The arms of a scissor lift are hollow and too thin in the wall to hold a bearing. Each pivot needs a solid seat through the arm.

- The arm is 50.8 mm wide, with a 50 mm hole through both walls. It is structural steel and may be welded.
- The seat holds a dry plain bush, 39 mm outside and 50 mm long, pressed in. A 35 mm pin runs in the bush.
- Datum: the arm's middle plane. The cheeks beside the arm are 32 mm from it on each side, and the eye needs room for a shim at each.
- Load: 73 kN across the pin at the worst pivot, where the arm swings through 42°.
- The bush must stay round and true to the arm once everything is joined.
- 240 a year.

This is a plain sleeve, so the lengths and the order of work decide it. I turn it from S355, which welds to the arm. At 60 mm it stands 4.6 mm proud of the arm on each side, room for a weld all round, and still leaves 2 mm to each cheek for a shim.

The outside is 49.8 mm, so it slides into the 50 mm hole. With the finished 39 mm bore the wall is 5.4 mm. The bush carries 73 kN / (35 x 50 mm), or 42 MPa, and the sleeve spreads that into both walls of the arm.

Welding would pull a finished bore out of round, and a sleeve turned straight to 39 mm would leave nothing to true it with. So I turn the bore to 36 mm, which leaves 1.5 mm a side, and the bush's seat is bored to 39 mm once the arms are welded. Chamfers of 0.8 mm, which lead the bush in, are cut then too.

The model, in FreeCAD:

```python
"""Arm boss."""

import FreeCAD as App
import Part
from FreeCAD import Vector

BOSS_L = 60
BOSS_D = 50
BUSH_D = 39
TO_BORE = 1.5  # left on each side; the bush's seat and its chamfers are cut once the arms are welded


def turned(outline):
    """A round piece about z, from its half section as (radius, z)."""
    points = [Vector(x, 0, z) for x, z in outline]
    face = Part.Face(Part.makePolygon(points + points[:1]))
    return face.revolve(Vector(0, 0, 0), Vector(0, 0, 1), 360)


outside = BOSS_D - 0.2

r, bore, half = outside / 2, BUSH_D / 2 - TO_BORE, BOSS_L / 2

result = turned([(bore, -half), (r - 1, -half), (r, 1 - half), (r, half - 1), (r - 1, half), (bore, half)])
Part.show(result)
```
